- In a variable vacuum capacitor, this plate joins the lower end of a metal bellows to the moving electrodes. It passes on their current and is part of the vacuum wall.
- Above it: the bellows' round cuff, 52 mm outside, which must be centred on the axis.
- Through its centre: a bronze tube with an 11.96 mm spigot. The tube's 19.94 mm shoulder lands on the plate's upper face.
- Below it: the largest of six nested copper cups, whose floor is flat out to 54 mm. The six floors are 3 mm thick together and share the spigot.
- At assembly the plate passes through a 59.9 mm neck.
- Air inside the bellows presses down on it, with vacuum outside. The drive is rated at 300 N.
- 80 A rms at 13.56 MHz flows over the vacuum side, from bellows to cups.
- Joining is in a furnace at 820 °C.
- Yearly need: 2,000.

At 13.56 MHz the current runs in a skin about 0.018 mm deep, so the plate's surface must conduct well from the bellows round to the cups. It is turned from oxygen-free copper, which also suits brazing and vacuum.

The diameter is 54 mm, matching the flat of the cup floor below. A recess of 52.1 mm, 1 mm deep, takes the bellows' cuff with 0.1 mm of braze gap on the diameter. The rim around it is 0.95 mm wide and centres the cuff without a separate fixture.

A 12 mm hole fits the tube's spigot. Air pushes the plate away from the tube's shoulder, so the braze in this hole holds it. Even if the whole 300 N came here, the shear over the 1.7 mm below the hole's chamfer would be 300 / (π × 12 × 1.7) = 5 MPa.

The web is only 2 mm thick. Brazed to 3 mm of cup floors, it becomes part of a 5 mm stack near the axis, where bending is greatest.

The model, in build123d:

```python
"""Support plate."""

from build123d import *

BRAZE_GAP = 0.1  # on the diameter
EDGE = 0.3
STEM_D = 12  # hole for the tube's spigot
SUPPORT_D = 54
SUPPORT_T = 2
BELLOWS_D = 52
BELLOWS_SEAT = 1
UP = (Align.CENTER, Align.CENTER, Align.MIN)


def boss(d, z0, z1, mode=Mode.ADD):
    """A round feature between two heights."""
    with Locations((0, 0, z0)):
        Cylinder(d / 2, z1 - z0, align=UP, mode=mode)


def bore(d, z0, z1):
    boss(d, z0, z1, Mode.SUBTRACT)


def rims(part, *places):
    """The circular edges at each (diameter, height)."""
    return [e for e in part.edges().filter_by(GeomType.CIRCLE) for d, z in places
            if abs(e.radius - d / 2) < 0.001 and abs(e.arc_center.Z - z) < 0.001]


top = SUPPORT_T + BELLOWS_SEAT
with BuildPart() as p:
    boss(SUPPORT_D, 0, top)
    bore(BELLOWS_D + BRAZE_GAP, SUPPORT_T, top)  # takes the bellows' lower cuff
    bore(STEM_D, 0, top)
    chamfer(rims(p, (SUPPORT_D, top), (STEM_D, SUPPORT_T)), EDGE)

result = p.part
```
